Two cameras and a lamp on a garden robot need one clear pane in front of them.

Its seat is a flat-floored recess, 96.4 mm wide and 24.4 high, with 6 mm corners. Where floor meets wall there is a 0.6 mm rounding. In the middle of the lower side a sill stands 2.4 mm high, 38 wide at its foot and 28 at its top. From the recess's centre, the lenses sit 29.5 mm to each side, behind 15 mm holes, and the lamp is in the middle behind a 9 mm hole. Two trim rings, 19.5 mm outside and 1.5 wide, are glued on round the lenses and have to be centred on them. A brow hides the upper edge. The pane is glued to the recess's floor, which holds it and keeps water out.

It will be hosed, wiped and hit by twigs, in sun and frost. One per robot, 40,000 a year.

A pane cut from sheet would need a jig for the rings, or grooves milled for them. Moulding gives the grooves at once, so I use polycarbonate, which is clear and survives twigs, in a polished tool. Bare, it misses two needs: it yellows in the sun, and wiped grit scratches it where the cameras look through. So I specify a UV-stabilised grade, with a UV-absorbing hard coat about 0.01 mm thick on the front. The coat is sprayed on after moulding and before the trim rings go on, so their glue has to be one that holds on it. The back is masked and stays bare for the glue on the recess's floor.

The pane is 1.5 mm thick and flat where the cameras look through. A raised disc, 11 mm across and 0.7 high, covers the lamp. Its face is flat across 9 mm, as wide as the hole behind it, so it lets the light through without focusing it. Round each lens a groove 0.4 deep centres the trim ring and leaves a clear view 16 mm across.

The outline is 96 mm wide and leaves 0.2 mm in its recess, with a notch over the sill. The back edge has a 0.4 mm chamfer, so the pane lies on the floor and not on the rounding. The upper edge is 0.4 mm lower than the outline asks: the gate is there, under the brow, and its stub has room.

CAD program (FreeCAD, mm):

```python
"""Camera window, of UV-stabilised polycarbonate. The hard coat on its front, 0.01 thick, is not drawn."""

import math
import FreeCAD as App
import Part
from FreeCAD import Vector

LENS_Y = 29.5
LENS_RING = 19.5
WINDOW_SIZE = (96, 24)
WINDOW_COVE, WINDOW_PLAY = 0.6, 0.2                                     # the corner of its seat, and the gap round it
WINDOW_GATE = 0.4                # room for the gate's vestige on its upper edge, under the brow
WINDOW_SILL, LAMP_LENS = (19, 14, 2.4), (11, 0.7)                       # half widths at foot and top, height; diameter, height


def slope(degrees):
    return math.tan(math.radians(degrees))


def outline(corners, radius, grow=0.0, z=0.0):
    """An anticlockwise polygon with round corners, grown all round; a corner may bring its own radius."""
    points, bends = [Vector(c[0], c[1], z) for c in corners], []
    for k, corner in enumerate(points):
        a = (corner - points[k - 1]).normalize()
        b = (points[(k + 1) % len(points)] - corner).normalize()
        turn = math.atan2(a.cross(b).z, a.dot(b))
        out = Vector(a.y + b.y, -a.x - b.x, 0).normalize()
        p = corner + out * (grow / math.cos(turn / 2))
        r = corners[k][2] if len(corners[k]) > 2 else radius
        r = r + grow * math.copysign(1, turn)
        leg = r * abs(math.tan(turn / 2))
        bends.append((p - a * leg, p - out * math.copysign(r / math.cos(turn / 2) - r, turn), p + b * leg))
    edges = []
    for k, (start, middle, end) in enumerate(bends):
        edges.append(Part.LineSegment(bends[k - 1][2], start).toShape())
        edges.append(Part.Arc(start, middle, end).toShape())
    return Part.Wire(edges)


def pad(corners, radius, z0, z1, draft):
    """A drafted block: the outline lies at z0 and narrows toward z1."""
    ends = (0.0, z0), (-abs(z1 - z0) * slope(draft), z1)
    return Part.makeLoft([outline(corners, radius, g, z) for g, z in ends], True, True)


def window_outline(short=0.0):
    """The window, with the notch for the sill under the lamp."""
    (w, h), (foot, crest, high) = WINDOW_SIZE, WINDOW_SILL
    low = -h / 2
    return [(-w / 2, low), (-foot, low, 3), (-crest, low + high, 3), (crest, low + high, 3), (foot, low, 3), (w / 2, low), (w / 2, low + h - short), (-w / 2, low + h - short)]


def make_camera_window():
    window = pad(window_outline(short=WINDOW_GATE), 6, 0, 1.5, 2)
    foot_edges = [e for e in window.Edges if abs(e.CenterOfMass.z) < 1e-3]
    window = window.makeChamfer(WINDOW_COVE - WINDOW_PLAY, foot_edges)

    # the flat disc over the lamp
    d, high = LAMP_LENS
    disc = Part.makeCone(d / 2, d / 2 - high * slope(30), high, Vector(0, 0, 1.5))
    window = window.fuse(disc).removeSplitter()
    rim = [e for e in window.Edges if abs(e.CenterOfMass.z - (1.5 + high)) < 1e-3]
    window = window.makeFillet(1, rim)

    # seats of the lens rings
    for x in (-LENS_Y, LENS_Y):
        base = Vector(x, 0, 1.5 - 0.4)
        seat = Part.makeCylinder(LENS_RING / 2 + 0.1, 0.4, base)
        seat = seat.cut(Part.makeCylinder(LENS_RING / 2 - 1.7, 0.4, base))
        window = window.cut(seat)
    return window


result = make_camera_window()
Part.show(result)
```
